A dry vacuum pump's piston seals with a soft cup. This part holds the cup down and forms the piston's top. Heights count from the piston's flat face, in mm.
- Piston: a central recess, 34 across and 1.5 deep, with an M6 thread. In its floor are two blind holes, 4 across and 2 deep, 8 either side of the centre in the rocking direction.
- Cup: PTFE, 0.8 thick, with a 34 hole. No air may pass its back.
- Cylinder: 50 bore. A flat valve plate stands at 3.6 when the piston is at the top.
- Piston and rod are one piece, 72.5 long on an 8 crank. They rock 6.3° each way, about a point at −1.
- Air left under the plate spoils the vacuum.
- Load: 190 N, at 1,400 rpm.
- 40,000 a year.

The top has to come as close to the valve plate as rocking allows. It stands 3.2 mm above the piston's face, 0.4 mm from the plate. As the piston rocks past the top, the edge of a flat disc would rise by almost that 0.4 mm. So the top falls away by 1.5° on both sides of a 20 mm ridge, which lowers the edge by (24.2 − 10) × tan 1.5° = 0.37 mm.

Two pegs keep the slopes in the rocking direction. The part is the same either way round, so it can't be fitted wrongly.

A 33.8 mm boss centres the cup and stops on the floor of the recess. The screw therefore can't crush the PTFE. Only a ring-shaped bead presses 0.15 mm into the cup and seals its back.

The rim is 48.6 mm across and clears the bore by 0.5 mm when tilted. The M6 screw is countersunk, so its head lies flush with the ridge. Slopes, pegs and bead come straight from the die in A380; only the screw hole is drilled and countersunk.

The part in CadQuery (millimetres):

```python
"""Retainer."""

from math import radians, tan
import cadquery as cq

CORE_DRAFT = 3
CLEAR = {3: 3.2, 4: 4.5, 5: 5.5, 6: 6.6}
SINK_D = 13.44
CUP_SEAT, PILOT_DEPTH, RETAINER_TOP = 1, 1.5, 4.2  # seat and top count from the centre that the piston rocks about
CUP_T = 0.8
CUP_HOLE = 34
RETAINER_R, RETAINER_LAND, RETAINER_TOP_R, RIDGE_W, ROOF_ANGLE = 24.3, 1, 24.2, 20, 1.5
PEG_D = 4
PEG_Y = 8
PEG_L = 1.5
BEAD_R = 21
BEAD_W = 1
BEAD_H = 0.15
CUP_BACK = CUP_SEAT + CUP_T


def retainer_casting():
    """Its boss centres the cup and stops in the piston, its bead seals on the cup. It is right either way round on its pegs."""
    boss, floor = CUP_HOLE / 2 - 0.1, CUP_SEAT - PILOT_DEPTH
    retainer = (
        cq.Workplane("XZ")
        .polyline([(0, floor), (boss - 0.1, floor), (boss, CUP_BACK), (BEAD_R - BEAD_H, CUP_BACK), (BEAD_R, CUP_BACK - BEAD_H),
                   (BEAD_R + BEAD_W, CUP_BACK - BEAD_H), (BEAD_R + BEAD_W + BEAD_H, CUP_BACK), (RETAINER_R, CUP_BACK),
                   (RETAINER_R, CUP_BACK + RETAINER_LAND), (RETAINER_TOP_R, RETAINER_TOP), (0, RETAINER_TOP)])
        .close()
        .revolve(360, (0, 0, 0), (0, 1, 0))
    )
    ridge, reach = RIDGE_W / 2, RETAINER_R + 5
    eaves = RETAINER_TOP - (reach - ridge) * tan(radians(ROOF_ANGLE))
    for side in (-1, 1):  # the top comes to 0.4 from the valve plate, and falls away where rocking lifts it
        above_roof = (
            cq.Workplane("YZ")
            .polyline([(side * ridge, RETAINER_TOP), (side * reach, eaves),
                       (side * reach, RETAINER_TOP + 1), (side * ridge, RETAINER_TOP + 1)])
            .close()
            .extrude(reach, both=True)
        )
        retainer = retainer.cut(above_roof)
    peg_r = PEG_D / 2 - 0.15
    peg = cq.Solid.makeCone(peg_r, peg_r - PEG_L * tan(radians(CORE_DRAFT)), PEG_L,
                            cq.Vector(0, 0, 0), cq.Vector(0, 0, -1))
    for y in (-PEG_Y, PEG_Y):
        retainer = retainer.union(cq.Workplane(obj=peg).translate((0, y, floor)))
    return retainer


result = (
    retainer_casting()
    .faces(">Z")
    .workplane(origin=(0, 0, RETAINER_TOP))
    .cskHole(CLEAR[6], SINK_D, 90)  # ISO 10642 M6
)
```
